Job: clamp an adjustable bearing sleeve in the side of a gear-drive housing, so that it cannot turn or move outward, yet can be freed for resetting.

Take the sleeve's outer face as datum; it lies 0.5 mm below the housing's side. The sleeve has a nose of 68 mm diameter, 8 mm long, then a flange of 83 mm. The housing around it is threaded M85 x 1.5 down to 10 mm below the datum. While the clamp is tightened, a second spanner holds the sleeve by holes in its nose, so the nose must stay in reach.

About 7.5 kN of clamping force is wanted, which takes 80 N m at a friction of 0.12. The side face is also a mounting face and must stay flat. The surroundings are indoor and oily. 800 a year.

I make this a threaded ring that presses on the flange along its axis. It is C45, turned from hollow bar because most of the middle is open, then drilled and blackened. Thread and clamping face are cut in one chucking, so the face bears evenly.

It is 8 mm thick, flush with the nose and below the housing's face. The 68.4 mm bore leaves 0.2 mm a side, so the ring does not drag on the nose or push it sideways. With 1 mm lead-ins, about 6 mm of thread carries the 7.5 kN.

Two spanner holes, 4 mm in diameter and 4 mm deep, lie on a 77 mm circle, clear of both bore and thread. At 80 N m each pin presses with 80/0.077 = 1,040 N, or 65 MPa over the hole's side.

CAD program (CadQuery, mm):

```python
"""Retaining ring."""

import cadquery as cq

EDGE, LEAD_IN = 0.5, 1
RING_THREAD, CARRIER_NOSE, NOSE_GAP = 85, 68, 0.2
RING_SPANNER = (4, 77, -9)
RING_L, SPANNER_DEPTH = 8, 4


def spanner_holes(d, circle, angle):
    """Two holes for a pin spanner, in the face z = 0."""
    return cq.Workplane("XY").polarArray(circle / 2, angle, 360, 2).circle(d / 2).extrude(SPANNER_DEPTH)


# Tightened to 80 N m while a second spanner holds the sleeve (the carrier); it presses along the axis, and so leaves the sleeve as set
ring = (
    cq.Workplane("XY")
    .circle(RING_THREAD / 2)
    .circle(CARRIER_NOSE / 2 + NOSE_GAP)
    .extrude(RING_L)
    .edges("%CIRCLE")
    .edges(cq.selectors.RadiusNthSelector(-1))
    .chamfer(LEAD_IN)
    .edges("%CIRCLE")
    .edges(cq.selectors.RadiusNthSelector(0))
    .chamfer(EDGE)
    .cut(spanner_holes(*RING_SPANNER))
)

result = ring
```
